An optical fibre looks down into tape pockets to find empty ones. It is held by an arm above the track, and the arm needs an upright to stand on.

Heights are from the underside of the seat that holds the upright.

- Seat: 16 mm high, with an 8 mm through hole and a clamp screw from the side.
- Arm: 6 mm thick, with an 8 mm hole and its own clamp screw. Its underside is to be at 69 mm, with a few millimetres of adjustment upward.
- To aim the fibre, the upright must be turned in its seat with a spanner while the arm is clamped to it.
- Load: arm and fibre head, about 25 g, reaching some 70 mm to one side.
- It stands beside the loading area and is wiped daily with alcohol.
- 150 per year.

Both neighbours have 8 mm holes, so a plain round rod serves: the arm can be set at any height and angle.

303 stainless turns well and stands alcohol without a coating. The rod is ground to 7.98 mm, which lets it slide and turn in both holes with little play before the screws are tightened.

It is 80 mm long. With its foot level with the seat's underside, it passes through the arm, whose top is at 75 mm, and leaves 5 mm above for adjustment. The ends are chamfered 0.5 mm to enter the holes.

Two flats, 6 mm apart, take a spanner for aiming. They lie from 17 to 25 mm, starting 1 mm above the seat: there a spanner can reach them, while the rod stays fully round where seat and arm clamp it.

The load is only 25 g, so the holes set the diameter, not strength.

The part in build123d (millimetres):

```python
"""Sensor rod."""

from build123d import *

RUN = 0.04  # play of a running shaft in its bore; this rod, which is clamped once it is set, has half of it
SENSOR_ROD_L = 80
SENSOR_ROD_FLAT = 3


def block(x0, x1, y0, y1, z0, z1, mode=Mode.ADD):
    with Locations(((x0 + x1) / 2, (y0 + y1) / 2, (z0 + z1) / 2)):
        Box(abs(x1 - x0), abs(y1 - y0), abs(z1 - z0), mode=mode)


def outline(points, plane=Plane.XY):
    """A sketch through the corners; a third number rounds that corner."""
    corners = [p[:2] for p in points]
    turn = sum(a[0] * b[1] - b[0] * a[1] for a, b in zip(corners, corners[1:] + corners[:1]))
    with BuildSketch(plane) as sketch:
        Polygon(*(corners if turn > 0 else corners[::-1]), align=None)
        for x, y, radius in (p for p in points if len(p) == 3):
            fillet(sketch.vertices().sort_by_distance((x, y, 0))[0], radius)
    return sketch.sketch


def stepped(start, *steps, bore=0, ends=(0.5, 0.5)):
    """Half section of a turned piece: from z = start, each step is a diameter and the z where it ends. Both ends are chamfered."""
    points, z = [], start
    for d, end in steps:
        points += [(d / 2, z), (d / 2, end)]
        z = end
    (r0, _), (r1, _), (c0, c1) = points[0], points[-1], ends
    first = [(r0 - c0, start), (r0, start + c0)] if c0 else points[:1]
    last = [(r1, z - c1), (r1 - c1, z)] if c1 else points[-1:]
    return outline([(bore / 2, start), *first, *points[1:-1], *last, (bore / 2, z)], Plane.XZ)


with BuildPart() as part:
    revolve(stepped(0, (8 - RUN / 2, SENSOR_ROD_L)), Axis.Z)
    for s in (-1, 1):  # spanner flats, just over the seat
        block(-4, 4, s * SENSOR_ROD_FLAT, s * 4, 17, 25, Mode.SUBTRACT)

result = part.part
```
